The outer half of a pulley housing closes over a belt pulley at the end of a slide. Sizes in mm, from the pulley's axis, which lies on the joint face.

- The inner half is 40 wide and reaches from 23 below to 19 above the axis.
- Pulley flanges 27 across, 18.8 long; the belt wraps at 25.5 across.
- Two bearings, 16 outside and 5 wide, inner faces 12 from the middle, with snap rings outside them. The belt pulls them away from this half.
- M3 screws at ±16.5: the upper pair, 15.5 above, are 12 long and find 8 of thread behind the joint; the lower, 19.5 below, are 35 long and find thread from 21 to 31 behind it.
- 3 mm dowels at ±16.5, 13 below.
- Motor bracket on either side: 16 mm spigot, and one M3 screw 16.5 outward.
- Indoors, some dust. Make 6,000 a year.

Since the belt pulls away from it, the cap only has to close the bearing seats, guard the pulley and hold one bracket screw a side. A thin A380 die casting does that: 2.5 mm at the nose, 2.2 mm in the roof.

The nose is a 90° point rounded to 6 mm, reaching 22.5 mm past the axis. Its sloping walls clear the pulley's flanges by 1.7 mm. Corner notches bring the screw heads down to seats 5.5 mm from the joint. The short screws then hold 6.5 mm of thread and the long ones 8.5 mm.

The dowel holes are 3.02 mm, a slip fit, so the cap can come off for the pulley. With the dowels in place, cap and inner half are milled to 40 mm and bored 16 H7 together, which makes one round seat across the joint. The bracket's screw hole takes a wire insert. Flutes 0.3 mm deep run over roof and nose and thin both by that much.

CAD program (CadQuery, mm):

```python
"""Pulley cap. The pulley's axis is at x = 21, z = 23: x runs outward along the slide's rail from the inner half's far face, y across it, and z up from the housing's underside."""

import math
import cadquery as cq

M3_CLEAR = 3.4
INSERT_D = 3.65
RAIL_W = 40
CORNER_Y, CORNER_LOW_Z, CORNER_HIGH_Z = 16.5, 3.5, 38.5
SHAFT_D = 8
PULLEY_BEARING, BEARING_Y = (SHAFT_D, 16, 5, 10.6), 12  # 688: bore, outside, width, inner ring's shoulder; its inner face
SNAP_GROOVE_D = 16.6
SNAP_GROOVE_W = 1.1
SNAP_Y = BEARING_Y + PULLEY_BEARING[2] + 0.1
HOUSING_H, HOUSING_EDGE_R = 42, 1.5
AXIS_X, AXIS_Z = 21, 23
DRAFT = 1.2
CORE_DRAFT = 2.5
CAST_R = 1.5
ROOF_T = 2.2
FLOOR_T = 2.5
POCKET_Y = 12.5
SIDE_STOCK, BORE_D, BORE_LEAD = 0.7, PULLEY_BEARING[1], 0.3
FLUTE_YS, FLUTE_W, FLUTE_DEEP = (4, 7, 10), 1.2, 0.3
FLUTE_R = (FLUTE_W ** 2 / 4 + FLUTE_DEEP ** 2) / (2 * FLUTE_DEEP)
MOTOR_PCD = 33
DOWEL_D = 3
DOWEL_Z = 10
DOWEL_HOLE = 4.5
DOWEL_PLAY = 0.02
DOWEL_LEAD = 0.3
CAP_SEAT_X, CAP_NOTCH = 26.5, 7
NOSE_X, NOSE_R, CAP_WALL, CAP_NARROW_Y, CAP_WIDE_H = 46, 6, 2.5, 11, 18
BOTH = (-1, 1)


def slope(degrees):
    return math.tan(math.radians(degrees))


def end_plane(x, z=0):
    """Looks along the rail: the sketch's axes are y and z."""
    return cq.Workplane("YZ", origin=(x, 0, z))


def blind_hole(size, core, deep, drill_deep, lead=0.2):
    """A tapped or reamed hole from x = 0 along +x, with its chamfer and its drilled end."""
    return (
        cq.Workplane("XY")
        .polyline([(0, 0), (drill_deep + core / 2 * slope(20), 0), (drill_deep, core / 2), (deep, core / 2), (deep, size / 2), (lead, size / 2), (0, size / 2 + lead)])
        .close()
        .revolve(360, (0, 0), (1, 0))
    )


def pair_cuts():
    """What is cut from the screwed pair: the stock on both sides, and the bore with its grooves and lead-ins."""
    face, bore, groove = RAIL_W / 2, BORE_D / 2, SNAP_GROOVE_D / 2
    half = [(bore, SNAP_Y), (groove, SNAP_Y), (groove, SNAP_Y + SNAP_GROOVE_W), (bore, SNAP_Y + SNAP_GROOVE_W), (bore, face - BORE_LEAD), (bore + BORE_LEAD, face),
            (HOUSING_H, face), (HOUSING_H, RAIL_W), (0, RAIL_W)]
    return (
        cq.Workplane(cq.Plane((AXIS_X, 0, AXIS_Z), (0, 0, 1), (-1, 0, 0)))
        .polyline([(r, -y) for r, y in half[::-1]] + half)
        .close()
        .revolve(360, (0, 0), (0, 1))
    )


def cap_profile(wall=0):
    """The cap from the side, or the room inside it, as a bar across the rail."""
    nose = NOSE_X - wall * math.sqrt(2)
    side = cq.Workplane("XZ", origin=(0, RAIL_W, 0))
    profile = (
        side.polyline([(AXIS_X - 2, AXIS_Z - nose + AXIS_X - 2), (nose, AXIS_Z), (AXIS_X - 2, AXIS_Z + nose - AXIS_X + 2)])
        .close()
        .extrude(2 * RAIL_W)
        .edges(">X")
        .fillet(NOSE_R - wall)
    )
    if not wall:  # the chin, on which the lower screws bear
        chin = side.moveTo(AXIS_X - 2, -1).rect(CAP_SEAT_X - AXIS_X + 2, AXIS_Z, centered=False).extrude(2 * RAIL_W)
        profile = profile.union(chin)
    return profile


def cap_room(half_width, low, high):
    return (
        end_plane(AXIS_X - 1, (low + high) / 2)
        .rect(2 * half_width, high - low)
        .extrude(NOSE_X - AXIS_X, taper=CORE_DRAFT)
        .intersect(cap_profile(CAP_WALL))
        .edges()
        .filter(lambda e: abs(e.Center().y) > 1 and e.Center().x > AXIS_X)
        .fillet(CAST_R)
    )


# The outside as cast, drafted away from the joint
outline = cq.Sketch().rect(RAIL_W + 2 * SIDE_STOCK, HOUSING_H).vertices().fillet(HOUSING_EDGE_R)
cap = (
    end_plane(AXIS_X, HOUSING_H / 2)
    .placeSketch(outline)
    .extrude(NOSE_X - AXIS_X, taper=DRAFT)
    .intersect(cap_profile())
)

# Corner notches for the screw heads
notches = (
    cq.Sketch()
    .push([(side * RAIL_W / 2, z) for side in BOTH for z in (0, HOUSING_H)])
    .rect(2 * CAP_NOTCH, 2 * CAP_NOTCH)
    .reset()
    .vertices()
    .fillet(CAP_NOTCH / 2)
)
cap = cap.cut(end_plane(CAP_SEAT_X).placeSketch(notches).extrude(NOSE_X - CAP_SEAT_X, taper=-CORE_DRAFT))

# Room for the pulley, wider between the bearings
cap = cap.cut(cap_room(CAP_NARROW_Y, FLOOR_T, HOUSING_H - ROOF_T))
cap = cap.cut(cap_room(POCKET_Y, AXIS_Z - CAP_WIDE_H / 2, AXIS_Z + CAP_WIDE_H / 2))

# Grooves that follow the roof's draft, and on around the nose
roof_flutes = (
    cq.Workplane(cq.Plane((AXIS_X, 0, HOUSING_H), (0, 1, 0), (1, 0, -slope(DRAFT))))
    .workplane(offset=-1)
    .pushPoints([(side * y, FLUTE_R - FLUTE_DEEP) for y in FLUTE_YS for side in BOTH])
    .circle(FLUTE_R)
    .extrude(AXIS_X + 1)
)
nose_flutes = (
    cq.Workplane(cq.Plane((NOSE_X - NOSE_R * math.sqrt(2), 0, AXIS_Z), (0, 1, 0), (1, 0, -1)))
    .pushPoints([(side * y, NOSE_R + FLUTE_R - FLUTE_DEEP) for y in FLUTE_YS for side in BOTH])
    .circle(FLUTE_R)
    .revolve(90, (0, 0), (1, 0))
)
cap = cap.cut(roof_flutes).cut(nose_flutes)

cap = cap.cut(pair_cuts())

# Screw holes through the joint face
cap = cap.cut(
    end_plane(AXIS_X)
    .pushPoints([(side * CORNER_Y, z) for side in BOTH for z in (CORNER_LOW_Z, CORNER_HIGH_Z)])
    .circle(M3_CLEAR / 2)
    .extrude(NOSE_X - AXIS_X)
)

# Dowel holes, and holes in the side faces for a motor bracket's screws
dowel_hole = blind_hole(DOWEL_D + DOWEL_PLAY, DOWEL_D - 0.2, DOWEL_HOLE, DOWEL_HOLE + 1, DOWEL_LEAD)
for side in BOTH:
    cap = cap.cut(dowel_hole.translate((AXIS_X, side * CORNER_Y, DOWEL_Z)))
    cap = cap.cut(
        cq.Workplane("XZ", origin=(AXIS_X + MOTOR_PCD / 2, side * RAIL_W / 2, AXIS_Z))
        .circle(INSERT_D / 2)
        .extrude(side * (RAIL_W / 2 - POCKET_Y + 1))
    )

result = cap
```
